Plates and bowls ride on the lowest level of a serving robot, which speeds up and brakes at 0.5 m/s² and crosses door sills. They need something that keeps them from sliding and rattling.

- It lies loose in a round recess, 281 mm across and 1.5 mm deep.
- In the middle of the recess a plug stands up, 12 mm across and 0.9 mm high.
- Up to 10 kg stands on it, often hot and wet.
- A sensor beam crosses the level 15 mm above the recess's floor and must stay clear.
- Staff lift it out to wash it, without tools.

Hot dishes, food and washing point to silicone, pressed in one piece. It grips glazed china and needs no glue.

The disc is 276 mm across, so when cold and true to size it has 2.5 mm all round in the recess. It is 2 mm thick and therefore stands half a millimetre above the rim, enough for a fingernail at the edge.

It needs that room under hot dishes. Silicone grows by about 0.03% per kelvin, so 40 K of warming adds 3.3 mm, and moulding can add 0.5%, or 1.4 mm: 4.7 mm in all, against 5 mm of play. A 280 mm disc would lie more snugly when cold, but it would grow by 4.8 mm with only 1 mm of play, and bulge or climb the rim. A cold mat that was moulded 0.5% small can lie up to 3.2 mm off the middle; the rim lets it go no further.

Low ridges, 1 mm high and 12 mm apart, run across it. They keep a wet plate off the flat, where a film of water would let it slide, and give spilt drink somewhere to go. Their flanks are shallow, so a cloth reaches the bottom. They stop 2.5 mm short of the edge.

Underneath, a hollow 22 mm across and 1 mm deep clears the plug; without it the mat would rock on a hump in the middle. Its side slopes, and at the height of the plug's top it leaves 4.1 mm all round, enough for a mat that lies 3.2 mm off the middle. A hollow of 18 mm would leave only 2.1 mm. The ridges' tops are 3 mm above the recess's floor, far below the beam.

The model, in build123d:

```python
"""Tub mat."""

import math
from build123d import *

TUB_R = 143
SHELF_END = 205
MAT_T = 2
MAT_RIB_PITCH = 12
ON_FLOOR = (Align.CENTER, Align.CENTER, Align.MIN)


def steps(first, last, count):
    return [first + (last - first) * k / count for k in range(count + 1)]


def around(radius, angle):
    """A place in plan, at an angle from straight ahead toward +x."""
    return radius * math.sin(math.radians(angle)), -radius * math.cos(math.radians(angle))


def plan_radius(size, fullness, angle):
    return size / sum(abs(v) ** fullness for v in around(1, angle)) ** (1 / fullness)


def plan(a, b, fullness=2, z=0):
    """An oval at height z: fullness 2 is an ellipse, 3 a well rounded square."""
    turns = steps(0, 360, 40)[:-1]
    points = [around(plan_radius(1, fullness, t + 90), t + 90) for t in turns]
    with BuildSketch(Plane.XY.offset(z)) as oval:
        with BuildLine():
            add(Edge.make_spline([Vector(a * x, b * y) for x, y in points], periodic=True, parameters=list(range(41))))
        make_face()
    return oval.sketch


def peg(d, length, taper=0.6):
    """A drafted round that grows from d at z = 0."""
    with BuildPart() as part:
        Cone(d / 2, d / 2 + length * math.tan(math.radians(taper)), length, align=ON_FLOOR)
    return part.part


def ribbed_mat(outline, ribbed):
    with BuildPart() as ribs:
        with BuildSketch(Plane.XZ):
            with Locations((0, MAT_T + 0.25)), GridLocations(MAT_RIB_PITCH, 1, 27, 1):
                Trapezoid(10.5, 1.5, 19)
        extrude(amount=SHELF_END, both=True)
        extrude(ribbed, 2 * MAT_T, mode=Mode.INTERSECT)
    with BuildPart() as mat:
        extrude(outline, MAT_T)
        add(ribs.part)
    return mat.part


with BuildPart() as mat:
    add(ribbed_mat(plan(TUB_R - 5, TUB_R - 5), plan(TUB_R - 7.5, TUB_R - 7.5)))  # with room to grow under hot dishes
    add(peg(22, 1, -45), mode=Mode.SUBTRACT)  # over the tub's plug, even when the mat lies off the middle

result = mat.part
```
